Background: the wheel and side-brush gearboxes of a robot vacuum share this intermediate gear, which turns on a fixed steel pin.

Requirements, with heights from the motor's face:

- Driven by a pinion of 12 teeth, module 0.5, shift +0.3, at 16 mm centres, from 2.3 mm up.
- Drives a gear of 46 teeth, module 0.6, shift -0.3, at 17.4 mm centres, from 5.8 to 9.3 mm, with a 12-tooth pinion.
- Pin 2 mm across. Round it, a case boss 4.4 mm across rises to 3.35 mm, and a cover boss comes down to 9.65 mm.
- Worst torque 60 mN m, in the wheel drive; up to 1,350 rpm, both directions.
- Greased, closed case; quiet running.
- Four in each robot, 400,000 a year.

The centres fix the large wheel: 2 × 16 / 0.5 - 12 = 52 teeth. I mould wheel and pinion as one piece in acetal, so no joint has to carry the 60 mN m and the two can't run out against each other.

The wheel's rim is 3 mm wide, but its web is only 1.8 mm thick and lies at the pinion's end. That leaves a recess 1.2 mm deep for the case's boss, which can hold the pin close to the load.

The pinion runs up to 9.5 mm and covers its mate's whole face. With the web's underside at 3.5 mm, the gear has 0.15 mm of play at each boss. The bore is 2.08 mm, for free running on the pin.

The pinion's teeth are the weak place: 60 / 3.6 = 16.7 N, or roughly 26 MPa in bending at peak load. A shift of +0.3 keeps their roots from being undercut.

The part in CadQuery (millimetres):

```python
"""First gear."""

import math
import cadquery as cq

LEFT, RIGHT = -1, 1
SIDES = (LEFT, RIGHT)
PINION_TEETH, SHIFT, BACKLASH = 12, 0.3, 0.08
STAGE_1 = (0.5, 52)
STAGE_2 = (0.6, 46)
CASE_T = 17
LAYER_1 = (2.3, 5.3)
LAYER_2 = (5.8, 9.3)
WEB = 1.8
GEAR_PIN = 2


def polar(r, degrees):
    return r * math.cos(math.radians(degrees)), r * math.sin(math.radians(degrees))


def teeth(module, count, shift, z0, z1):
    """Involute teeth of 20 degrees, one of them centred on +x."""
    pitch, pressure = module * count / 2, math.radians(20)
    base, tip, root = pitch * math.cos(pressure), pitch + module * (0.95 + shift), pitch - module * (1.25 - shift)
    thick = module * (math.pi / 2 + 2 * shift * math.tan(pressure) - BACKLASH)

    def half(r):
        roll = math.acos(min(base / r, 1))
        return math.degrees(thick / (2 * pitch) + math.tan(pressure) - pressure - math.tan(roll) + roll)

    step = 360 / count
    outline = cq.Workplane("XY", origin=(0, 0, z0)).moveTo(*polar(root, -half(root)))
    for k in range(count):
        up, down = ([polar(r, k * step + s * half(r)) for r in (root, (root + 1.5 * tip) / 2.5, tip)] for s in SIDES)
        outline = (
            outline.threePointArc(up[1], up[2])
            .lineTo(*down[2])
            .threePointArc(down[1], down[0])
            .lineTo(*polar(root, (k + 1) * step - half(root)))
        )
    return outline.close().extrude(z1 - z0)


def pilot(z0, z1, d, lead=0.3):
    """A hole from its mouth z0, with a lead-in."""
    return turned([(0, z0), (d / 2 + lead, z0), (d / 2, z0 + lead), (d / 2, z1), (0, z1)])


def turned(profile):
    """A profile of (radius, z) revolved about z."""
    return cq.Workplane("XZ").polyline(profile).close().revolve(360, (0, 0), (0, 1))


def gear_wheel(stage, layer):
    """A toothed rim on a web, which lies on the far side from the motor."""
    rim, web = stage[0] * (stage[1] / 2 - 1.5) - 1.6, layer[1] - WEB
    wheel = teeth(*stage, -SHIFT, *layer)
    return wheel.cut(turned([(0, layer[0]), (rim, layer[0]), (rim - 0.1, web), (0, web)]))


result = (
    gear_wheel(STAGE_1, LAYER_1)
    .union(teeth(STAGE_2[0], PINION_TEETH, SHIFT, LAYER_1[1], LAYER_2[1] + 0.2))
    .cut(pilot(LAYER_1[1] - WEB, CASE_T, GEAR_PIN + 0.08))
)
```
